- Two upright plates carry a launcher between them on a turntable. This rib stiffens the front edge of one plate against side load.
- Datum: the foot of the plate's front edge, on the platform.
- Support plate: 40 mm thick, 760 mm wide at its foot. The front edge leans back by 8° to a corner 850 mm up. The rib stands on the outer face, along that edge.
- Two more ribs, at the middle and the rear, share the load.
- Platform: level, and reaches 103 mm beyond the plate's outer face.
- Load: 81 kN sideways per support, 880 mm above the platform.
- Everything is welded and painted, and stands outdoors.
- One per support, left and right: 60 a year.

The moment at the foot is 81 kN × 0.88 m = 71 kN m. The plate alone has 203 cm³ and would reach 350 MPa, just over the 345 at which S355 of this thickness yields. Three ribs 30 thick and 95 deep raise that to 408 cm³, and the stress falls to about 175 MPa. A depth of 95 also leaves 8 mm of platform for the weld.

The moment shrinks toward the top, so the rib tapers to 45 and ends in a short slope. It is 845 mm long, which keeps it below the plate's corner.

Because it leans, a square foot would touch along one edge only. I mill the foot at 8° from both faces to the middle. One half then stands flat on the platform and the other opens for the weld. As both halves are alike, the same flame-cut rib fits the left and the right support.

The model, in FreeCAD:

```python
"""Front rib, drawn lying flat: x points outward from the support plate's outer face, y runs up along the plate's front edge,
and z goes through the rib's thickness. y = 0 is the ridge in the middle of the foot, which stands on the platform."""

import math
import FreeCAD as App
import Part
from FreeCAD import Vector

GLACIS = 100
PLATFORM_Z = 1530
SUPPORT_FOOT = (-380, 380)
SUPPORT_HEAD = (-260, 165)
SUPPORT_TOP = 2490
RIB = 30
RIB_DEPTH = (95, 45)


def tan(degrees):
    return math.tan(math.radians(degrees))


def bearing_to(start, end):
    return math.degrees(math.atan2(end[1] - start[1], end[0] - start[0]))


def prism(points, direction):
    return Part.Face(Part.makePolygon(points + points[:1])).extrude(direction)


RIB_SLOPES = (bearing_to((SUPPORT_FOOT[0], PLATFORM_Z), (SUPPORT_HEAD[0], SUPPORT_TOP - 110)), 90, bearing_to((SUPPORT_FOOT[1], PLATFORM_Z), (SUPPORT_HEAD[1], SUPPORT_TOP)))

long = SUPPORT_TOP - PLATFORM_Z - 115
slope = RIB_SLOPES[0]

rib = prism([Vector(0, 0, 0), Vector(RIB_DEPTH[0], 0, 0), Vector(RIB_DEPTH[1], long - 30, 0), Vector(15, long, 0), Vector(0, long, 0)], Vector(0, 0, RIB))
if slope != 90:
    angle = abs(90 - slope)
    for way in (1, -1):
        z = RIB / 2 + way * GLACIS
        wedge = prism([Vector(0, 0, RIB / 2), Vector(0, GLACIS * tan(angle), z), Vector(0, 0, z)], Vector(RIB_DEPTH[0], 0, 0))
        rib = rib.cut(wedge)

result = rib
Part.show(result)
```
